- Closes the filler of a drone's pesticide tank; opened at every refill, with gloves on.
- Datum: the neck's top edge, z up.
- Neck: 140 mm outside. Its 60° thread is 3 high, 146 over the crests, 8 mm lead, two turns from z = -28 up. It is a hollow moulding, and its radius can be off by 0.5. Its top edge is rounded by 6 outside, so it is flat only out to 128 across. The tank's roof lies 51 below the edge.
- A strainer's rim, 114 across, stands 2 above the edge.
- Seal: a sponge ring, 116 x 142 x 4, on the edge round that rim.
- A bought breather snaps into a 16 mm hole in the middle.
- Hand torque about 2 N m. It must not leak when the craft tilts.
- 400 a year.

Gloves ask for a big grip, so the rim is 180 across with 24 ribs. Two hands then need only 2 N m / 0.18 m = 11 N each. PP stands up to the chemicals and moulds well.

An inner thread would need a core that unscrews in the mould. At 400 a year I mould a plain skirt and cut the thread on a lathe. A relief groove above the thread lets the tool run out. Moulded straight, the skirt's bore would drag on the core over its 43 mm. So the mould makes it 0.4 a side narrower at the top, about half a degree, and the lathe turns it straight before it cuts the thread.

The skirt's bore is 141.8 and the thread's root 147.8. That is 0.9 a side over the neck, which covers its scatter. Such a loose thread can't seal, so the sponge ring does: the flat top stands 3 above the edge when shut and squeezes the ring by a quarter, over the 6 mm where the edge under it is flat. The strainer's rim still has 1 mm above it.

Skirt and grip are separate walls under one 3 mm top, which keeps every section to about 5 mm.

The model, in FreeCAD:

```python
"""Tank cap. The neck's axis is the z axis, and its top edge lies at z = 798."""

import FreeCAD as App
import Part
from FreeCAD import Vector
from math import radians, sin, tan

NECK_D = 140
NECK_LEAD = 8
THREAD_Z = 770
THREAD_H = 3
THREAD_TIP = 1.6
THREAD_PLAY = 0.9
CAP_D = 180
CAP_Z = 772
CAP_TOP = 804
CAP_SKIRT_Z = 758
CAP_WALL = 3
CAP_RIBS = 24
VENT_D = 16
DRAFT = 1
Z = Vector(0, 0, 1)


def outline(corners):
    """A wire through corners (x, y), or (x, y, radius) where a corner is round."""
    points, runs = [Vector(c[0], c[1], 0) for c in corners], []
    for k, (p, c) in enumerate(zip(points, corners)):
        a = (points[k - 1] - p).normalize()
        b = (points[(k + 1) % len(points)] - p).normalize()
        half, r = a.getAngle(b) / 2, c[2] if len(c) > 2 else 0
        if r:
            middle = (a + b).normalize()
            runs.append((p + a * (r / tan(half)), p + middle * (r / sin(half) - r), p + b * (r / tan(half))))
        else:
            runs.append((p,))
    edges = []
    for run, after in zip(runs, runs[1:] + runs[:1]):
        if len(run) > 1:
            edges.append(Part.Arc(*run).toShape())
        if (run[-1] - after[0]).Length > 1e-6:
            edges.append(Part.LineSegment(run[-1], after[0]).toShape())
    return Part.Wire(edges)


def oblong(x0, x1, y0, y1, r=0):
    return outline([(x0, y0, r), (x1, y0, r), (x1, y1, r), (x0, y1, r)])


def drafted(x0, x1, y0, y1, r, a, b, angle=DRAFT):
    """A round-cornered oblong drawn up along z from a to b, narrowing by the angle."""
    s = (b - a) * tan(radians(angle))
    bottom = oblong(x0, x1, y0, y1, r).translated(Z * a)
    top = oblong(x0 + s, x1 - s, y0 + s, y1 - s, r - s).translated(Z * b)
    return Part.makeLoft([bottom, top], True, True)


def turned(profile):
    """Corners (radius, height) revolved about the z axis."""
    face = Part.Face(outline(profile))
    face.rotate(Vector(0, 0, 0), Vector(1, 0, 0), 90)
    return face.revolve(Vector(0, 0, 0), Z, 360)


def thread_turn(crest, z):
    """One turn of the neck's 60 degree thread, from its crest to below its root."""
    deep = THREAD_H + 0.3
    half = THREAD_TIP / 2 + deep * tan(radians(30))
    section = Part.makePolygon([
        Vector(crest, 0, -THREAD_TIP / 2),
        Vector(crest, 0, THREAD_TIP / 2),
        Vector(crest - deep, 0, half),
        Vector(crest - deep, 0, -half),
        Vector(crest, 0, -THREAD_TIP / 2),
    ])
    helix = Part.Wire(Part.makeHelix(NECK_LEAD, NECK_LEAD, crest))
    return helix.makePipeShell([section], True, True).translated(Z * z)


CAP_IN, CAP_BORE, CAP_RELIEF = CAP_TOP - CAP_WALL, NECK_D / 2 + THREAD_PLAY, (790, 796)
CAP_OUTSIDE = [
    (VENT_D / 2, CAP_IN),
    (VENT_D / 2, CAP_TOP),
    (CAP_D / 2 - 2.5, CAP_TOP, 7),
    (CAP_D / 2 - 1.8, CAP_Z),
    (CAP_D / 2 - 4.3, CAP_Z),
    (CAP_D / 2 - 5.3, CAP_IN, 4),
    (CAP_BORE + 4.8, CAP_IN, 1),
    (CAP_BORE + 4.4, CAP_SKIRT_Z),
]
GROOVE_Z = THREAD_Z + THREAD_PLAY * tan(radians(30)) - 0.02  # the gasket lifts the cap against the thread's lower flank


def cap_body():
    body = turned([*CAP_OUTSIDE, (CAP_BORE, CAP_SKIRT_Z), (CAP_BORE, CAP_IN)])
    rib = drafted(CAP_D / 2 - 3.6, CAP_D / 2, -4, 4, 1, CAP_Z, CAP_TOP - 7)
    ribs = [rib.rotated(Vector(0, 0, 0), Z, k * 360 / CAP_RIBS) for k in range(CAP_RIBS)]
    return body.multiFuse(ribs).removeSplitter()


cap = cap_body()
groove = thread_turn(CAP_BORE + THREAD_H, GROOVE_Z)
for k in range(-2, 2):
    cap = cap.cut(groove.translated(Z * (k * NECK_LEAD))).removeSplitter()

# the last turn ends inside the relief
above = Part.makeCylinder(CAP_D / 2, 2 * NECK_LEAD, Z * (CAP_RELIEF[1] - 0.5))
cap = cap.cut(groove.translated(Z * (2 * NECK_LEAD)).cut(above)).removeSplitter()
relief = Part.makeCylinder(CAP_BORE + THREAD_H + 0.1, CAP_RELIEF[1] - CAP_RELIEF[0], Z * CAP_RELIEF[0])
cap = cap.cut(relief).removeSplitter()

result = cap
Part.show(result)
```
